This leg holds a stop for the front suspension arm of a delivery robot. It hangs under a frame arm, and a 6 mm steel pad with a rubber-like buffer sits at its lower end.

The frame arm's underside is 25 mm wide and is the datum. The pad's upper face lies 42 mm below it. When the suspension reaches its limit, the buffer pushes up on the pad with up to 1,900 N. It stands off the leg's axis by 23 mm toward the robot's middle lengthwise and 23 mm toward its centreline. The frame is coated as a whole. Two per robot, so 300 a year.

The push is off-centre both ways, so bending governs. Each way it is 1,900 N x 23 mm = 43.7 N m.

A closed square section resists both directions equally. I use 25 mm tube with a 2 mm wall, as wide as the frame arm above it, so the weld runs along matching edges. Direct stress is 1,900 N / 177 mm² = 11 N/mm². With bending about both axes the worst corner reaches roughly 80 N/mm², which S355 carries with ease.

The length is simply the 42 mm between the two faces. Both ends are sawn square, and there are no holes or other features. The leg is welded to arm and pad, then coated with the frame.

CAD program (build123d, mm):

```python
"""Stop leg. Origin on its axis at mid-length, z up: the frame arm's underside is at z = 21, the pad's upper face at z = -21."""

from build123d import *

TUBE = 25
TUBE_WALL = 2
TUBE_R = 3
FRAME_Z = 237
FRAME_UNDER = FRAME_Z - TUBE
PAD_T = 6
STOP_PAD_Z = 164
length = FRAME_UNDER - STOP_PAD_Z - PAD_T
side = TUBE
wide = None

with BuildPart() as stock:
    with BuildSketch():
        RectangleRounded(side, wide or side, TUBE_R)
        RectangleRounded(side - 2 * TUBE_WALL, (wide or side) - 2 * TUBE_WALL, TUBE_R - TUBE_WALL, mode=Mode.SUBTRACT)
    extrude(amount=length / 2, both=True)

result = stock.part
```
